We need a spacer that carries the bed of a small animal scale above its base plate. It must be rigid, because any rocking shows in the reading.

Datum: the vertical axis through the middle of the weighing passage, at the base plate's top face; x runs along the passage. The bed's flat underside is 12 mm up. M3 screws come up through the base plate at x = 0, y = 20 and 54 mm, into threads in the bed.

Keep clear a 4 mm key hole on the datum axis and a 12 mm cable hole at y = 77. Stay within x = ±21 and y = 4 to 69.

The worst load is a hand pressing down with 20 N at the passage's end, x = 75 mm, y = 0. Urine may reach it. Quantity: 30 a year.

The job is a stiff block of exact height, so I saw it from 6061 aluminium bar and drill it in a jig. It measures 16 x 50 x 12 mm.

The length runs from y = 12 to 62. That puts 8 mm of metal beyond each screw and leaves both the key hole and the cable hole free.

The 16 mm width resists tipping. With 20 N at x = 75, the bed tries to roll over the block's edge at x = 8, with 20 x 67 = 1,340 N·mm. The two screws, 8 mm from that edge, together hold 1,340 / 8 = 168 N. Even one M3 screw clamps with several hundred newtons, so the joint stays closed.

Both holes are plain 3.4 mm clearance, since the threads are in the bed. The block is tumbled and black anodised against urine.

The part in CadQuery (millimetres):

```python
"""Scale pedestal."""

import cadquery as cq

CLEARANCE = {2: 2.4, 2.5: 2.9, 3: 3.4, 4: 4.5}  # ISO 273 medium

PEDESTAL, PEDESTAL_Y, PEDESTAL_SCREWS = (16, 50, 12), 37, [(0, 20), (0, 54)]

result = (
    cq.Workplane("XY", origin=(0, PEDESTAL_Y, 0))
    .box(*PEDESTAL, centered=(True, True, False))
    .faces(">Z")
    .workplane(origin=(0, 0, 0))
    .pushPoints(PEDESTAL_SCREWS)
    .hole(CLEARANCE[3])
)
```
